A cleaning robot's gearboxes need an intermediate gear that steps the speed down twice, from one axis to the next. It turns on a fixed 2 mm steel pin between two thrust pads 8.7 mm apart. Measured from the first pad, a 12-tooth driver (profile shift +0.3) covers 0.1 to 4.4 mm, 13.2 mm from the pin. The wheel to be driven has 38 teeth (shift -0.3), covers 4.6 to 8.6 mm and lies 15 mm from the pin. All teeth are module 0.6 at 20 degrees. The gear carries 36 mN m continuously and 64 mN m at the motor's current limit. The box is greased and closed. Four go into each robot, 200,000 a year.

The centres settle the teeth: 44 − 12 = 32 on the driven side and 50 − 38 = 12 on the driving side, shifted against their mates. I make both as one piece, 8.5 mm long, which leaves 0.2 mm of end play between the pads.

The small gear is the weak one. At 64 mN m its teeth see 64 / 3.6 = 18 N, or 25 MPa over 4 mm of face with a form factor of 0.3. Acetal takes that for short peaks, and the continuous load is a little over half. It also runs quietly on a steel pin, in a bore of 2.1 mm.

The large gear is 4 mm wide and the small one 4.5 mm long, so the next wheel passes 0.5 mm clear of the large one. A solid disc would sink and distort as it cools in the mould. I core it 2 mm deep between a 5.4 mm hub and a rim 1.3 mm thick under the teeth.

The model, in build123d:

```python
"""Gear 32."""

import math
from functools import cache
from build123d import *

CUT = Mode.SUBTRACT
DRAFT = 0.7
MODULE, SMALL, SHIFT, BACKLASH = 0.6, 12, 0.3, 0.12
FACE = 4
LAYER_A = 2.4
LAYER_B = 6.9


def tan(angle):
    return math.tan(math.radians(angle))


def polar(r, angle):
    return r * math.cos(math.radians(angle)), r * math.sin(math.radians(angle))


def rod(start, end, d, draft=0.0):
    way = Vector(end) - Vector(start)
    plane = Plane(start, z_dir=way)
    return Solid.make_cone(d / 2, d / 2 - way.length * tan(draft), way.length, plane) if draft else Solid.make_cylinder(d / 2, way.length, plane)


def post(x, y, d, z0, z1, draft=DRAFT):
    """A boss or core pin, d across at z0 and narrowing toward z1."""
    return rod((x, y, z0), (x, y, z1), d, draft)


def disc(x, y, d, z0, z1):
    return post(x, y, d, z0, z1, 0)


def gear_face(teeth, shift, z=0.0, gap_first=False, module=MODULE, angle=20, addendum=1):
    """Involute teeth; a tooth, or with gap_first a gap, points to -x."""
    pitch = module * teeth / 2
    base, tip, root = pitch * math.cos(math.radians(angle)), pitch + module * (addendum + shift), pitch - module * (1.25 - shift)
    involute = lambda r: math.tan(math.acos(min(1, base / r))) - math.acos(min(1, base / r))
    half = lambda r: math.degrees((module * (math.pi / 2 + 2 * shift * tan(angle)) - BACKLASH / 2) / (2 * pitch) + involute(pitch) - involute(r))
    flank, step, edges = (root, (root + tip) / 2 + 0.1, tip), 360 / teeth, []
    for k in range(teeth):
        a = 180 + step * (k + gap_first / 2)
        rising, falling = [(*polar(r, a - half(r)), z) for r in flank], [(*polar(r, a + half(r)), z) for r in flank[::-1]]
        edges += [Edge.make_three_point_arc(*rising), Edge.make_line(rising[-1], falling[0]), Edge.make_three_point_arc(*falling),
                  Edge.make_line(falling[-1], (*polar(root, a + step - half(root)), z))]
    return Face(Wire(edges))


def rim_bore(teeth):
    return MODULE * (teeth - 3) - 2.6


def gear_rim(teeth, hub_d, z=0.0, shift=-SHIFT, gap_first=True):
    """A large wheel, its web cored from below."""
    wheel = Solid.extrude(gear_face(teeth, shift, z, gap_first), (0, 0, FACE))
    return wheel.cut(disc(0, 0, rim_bore(teeth), z, z + 2).cut(disc(0, 0, hub_d, z, z + 2)))


STACK = LAYER_B - LAYER_A + FACE  # a gear's length through both layers


def compound_gear(teeth):
    with BuildPart() as gear:
        add(gear_rim(teeth, 5.4))
        extrude(gear_face(SMALL, SHIFT, FACE), STACK - FACE, dir=(0, 0, 1))
        Cylinder(1.05, 30, mode=CUT)
    return gear.part


@cache
def make_gear_32():
    return compound_gear(32)


result = make_gear_32()
```
